Behind a walking robot's ankle, a pin must carry the rear end of the axis on which the foot rolls by 25° each way. All distances are from the ankle's centre. The pin's carrier screws to the flat back of the ankle drive, 25 mm behind, which has four M3 threads at ±16 mm in height and ±10 mm sideways. The foot brings a 10 × 19 × 5 mm ball bearing that lies 36 to 41 mm behind. Weight and ankle torque together press on it with up to 270 N. One lead, about 5 mm thick, passes 31.5 mm behind the ankle. Another plugs in at one side and has to be held by a cable tie 41 mm behind and 21 mm to that side. 300 a year are needed.

The piece is a 41 × 30 mm plate with a boss, a pin and a fin, milled from one block of 7075. The plate is only 3.5 mm thick, with countersunk screws, so 7.5 mm stays free between it and the bearing's upright for the passing lead.

A 20 mm boss bridges that gap. The pin is 9.98 mm in diameter, for retaining compound, and ends level with the bearing at 41 mm. Its shoulder stops 0.3 mm short, so the bearing finds its own place when the foot is screwed together. With 270 N acting 2.8 mm from that shoulder, the pin sees about 8 MPa.

The fin, 3 mm thick, rises beside the plate to 44.5 mm and has a 3 mm hole for the tie. Turning the piece by 180° puts the fin on the other side, so one shape serves both feet.

The part in CadQuery (millimetres):

```python
"""Heel pivot."""

import cadquery as cq

BOND = 0.02
LEAD_IN = 0.3
TIE_HOLE = 3

WIDTH = 50  # across the flats
ACROSS = 16  # flank holes from the middle
ALONG = 10
IDLER = (10, 19, 5)  # bore, outside, width
HALF = WIDTH / 2

HEEL_PLATE = 3.5
HEEL_BOSS = 10
HEEL_FIN = (17, 25)
HEEL_TIE = 41

SCREW = 3
CLEARANCE = 3.4


def idler_pin(root):
    """Its shoulder stands back from the bearing, which finds its own place when the foot is screwed together."""
    shoulder = root + 0.7
    tip = root + 1 + IDLER[2]
    collar = cq.Workplane("XY", origin=(0, 0, root)).circle((IDLER[0] + 1.8) / 2).extrude(shoulder - root)
    spigot = (
        cq.Workplane("XY", origin=(0, 0, shoulder))
        .circle((IDLER[0] - BOND) / 2)
        .extrude(tip - shoulder)
        .faces(">Z")
        .chamfer(LEAD_IN)
    )
    return collar.union(spigot)


def make_heel_pivot():
    """The origin is the ankle's centre and z points backward; x points down on the left foot and, with the piece turned, up on the right.
    Its boss keeps the bearing's upright clear of the passing lead; the other lead is tied to its fin, which stands between the plugs of the two."""
    inner, outer = HEEL_FIN
    top = HALF + HEEL_PLATE
    plate = [(20.5, -15), (20.5, 15), (1.5, 15), (1.5, outer)]
    part = (
        cq.Workplane("XY", origin=(0, 0, HALF))
        .polyline(plate + [(-u, v) for u, v in reversed(plate)])
        .close()
        .extrude(HEEL_PLATE)
        .edges("|Z and (<X or >X)")
        .fillet(4)
        .edges("|Z")
        .edges(cq.selectors.BoxSelector((-2, 14, HALF), (2, 16, top)))
        .fillet(3.2)
    )
    fin = (
        cq.Workplane("XY", origin=(0, (inner + outer) / 2, HALF))
        .rect(3, outer - inner)
        .extrude(HEEL_TIE + 3.5 - HALF)
    )
    boss = cq.Workplane("XY", origin=(0, 0, top)).circle(10).extrude(HEEL_BOSS - HEEL_PLATE)
    part = part.union(fin).union(boss).union(idler_pin(HALF + HEEL_BOSS))

    part = (
        part.copyWorkplane(cq.Workplane("XY", origin=(0, 0, top)))
        .rarray(2 * ACROSS, 2 * ALONG, 2, 2)
        .cskHole(CLEARANCE, 2.24 * SCREW, 90)
    )
    tie = cq.Workplane("YZ", origin=(-1.5, inner + TIE_HOLE, HEEL_TIE)).circle(TIE_HOLE / 2).extrude(3)
    return part.cut(tie)


result = make_heel_pivot()
```
